During shipping and storage a motor's ground shaft end must be kept from knocks and rust, and its loose-looking key from being pulled at; the guard is thrown away when the motor is mounted. The shaft is 19 mm in diameter and stands out 55 mm, and its key, 6 mm wide and 40 mm long, starts 2.5 mm from the tip and rises 2.5 mm above the surface. The guard goes on and comes off by hand without tools, must not fall off in the box, and is needed 20,000 times a year.

Soft LDPE stretches over the steel without scratching it and is cheap to throw away. It is injection-moulded over a core pin, with the gate in the middle of the closed end.

- The wall is 1 mm and the inside 40.5 mm long. This covers the tip and all but the last 2 mm of the key; the 14.5 mm of shaft nearest the motor stays uncovered.
- A channel with at least 1.5 mm over the key lets the sleeve stretch round the shaft without riding on the key.
- The bore tapers by 0.6° a side for release. It is 0.5 mm under the shaft's size at the closed end, so it grips there, but loose at the mouth.
- A bead 0.24 mm high near the mouth gives a second grip, so the sleeve does not rock off.

The draft is small for a deep core, and the bead must be stripped off it, so release has to be proved in the mould.

The sleeve alone does not keep rust away: 14.5 mm of the shaft is bare, and damp air reaches the rest through the key channel, which is open at the mouth. So all the steel that stands out is wiped with rust-preventive oil once the key is in, before the sleeve goes on. Oil makes the steel slippery and slowly softens LDPE, so the grip has to be tried on an oiled shaft, both fresh and after storage. Whoever mounts the motor wipes the oil off before clamping a coupling on the shaft.

CAD program (build123d, mm):

```python
"""Shaft sleeve. It stretches over the shaft's end, and grips with its closed end and with a bead at its mouth.

The steel is wiped with rust-preventive oil before the sleeve goes on.
"""

import functools
from math import radians, sin, tan
from build123d import *

SLEEVE_LENGTH, SLEEVE_WALL, SLEEVE_DRAFT, SLEEVE_GRIP, SLEEVE_KEY_ROOM = 40.5, 1, 0.6, 0.5, 1.5
BEAD_AT, BEAD_W, BEAD_H = 2, 1.6, 0.24
SHAFT_D = 18.99
KEY = 6
KEYWAY_DEPTH = 3.5


def slope(degrees):
    return tan(radians(degrees))


def rounding(before, corner, after):
    """Start, middle and end of the arc that rounds a corner (x, y, radius)."""
    at = Vector(corner[:2])
    u, v = ((Vector(p[:2]) - at).normalized() for p in (before, after))
    half = radians(u.get_angle(v)) / 2
    return at + u * (corner[2] / tan(half)), at + (u + v).normalized() * (corner[2] / sin(half) - corner[2]), at + v * (corner[2] / tan(half))


def outline(corners, plane=Plane.XY):
    """A sketch through corners (x, y), or (x, y, radius) where they are rounded."""
    if sum(a[0] * b[1] - b[0] * a[1] for a, b in zip(corners, corners[1:] + corners[:1])) < 0:
        corners = corners[::-1]
    turns = [rounding(corners[k - 1], c, corners[(k + 1) % len(corners)]) if c[2:] else (Vector(c),) for k, c in enumerate(corners)]
    edges = []
    for turn, following in zip(turns, turns[1:] + turns[:1]):
        edges += [Edge.make_three_point_arc(*turn)] if turn[1:] else []
        edges.append(Edge.make_line(turn[-1], following[0]))
    with BuildSketch(plane) as sketch:
        add(Face(Wire(edges)))
    return sketch.sketch


def half_section(corners):
    """A sketch to revolve about z, through corners (radius, z)."""
    return outline(corners, Plane.XZ)


def bored(contour):
    """The room inside a contour (radius, z)."""
    return half_section([(0, contour[0][1]), *contour, (0, contour[-1][1])])


KEYWAY_FLOOR = round(SHAFT_D) / 2 - KEYWAY_DEPTH


@functools.cache
def sleeve_form(wall):
    """The room round the shaft's end and its key, grown by a wall; z = 0 is the mouth."""
    flare, end = SLEEVE_LENGTH * slope(SLEEVE_DRAFT), SLEEVE_LENGTH + wall
    r, top = (SHAFT_D - SLEEVE_GRIP) / 2 + wall, KEYWAY_FLOOR + KEY + SLEEVE_KEY_ROOM + wall + flare
    with BuildPart() as part:
        with BuildSketch():
            with Locations((top / 2, 0)):
                RectangleRounded(top, KEY + 0.2 + 2 * (wall + flare), 0.9 + wall)
        extrude(amount=end - 0.5, taper=SLEEVE_DRAFT)
        fillet(part.edges().group_by(Axis.Z)[-1], 0.6 + wall)
        bead = [] if wall else [(r + flare - z * slope(SLEEVE_DRAFT) - high, z) for high, z in ((0, BEAD_AT - BEAD_W / 2), (BEAD_H, BEAD_AT), (0, BEAD_AT + BEAD_W / 2))]
        revolve(bored([(r + flare, 0), *bead, (r, end, 0.4 + wall)]), Axis.Z)
    return part.part


with BuildPart() as part:
    add(sleeve_form(SLEEVE_WALL))
    add(sleeve_form(0), mode=Mode.SUBTRACT)

result = part.part
```
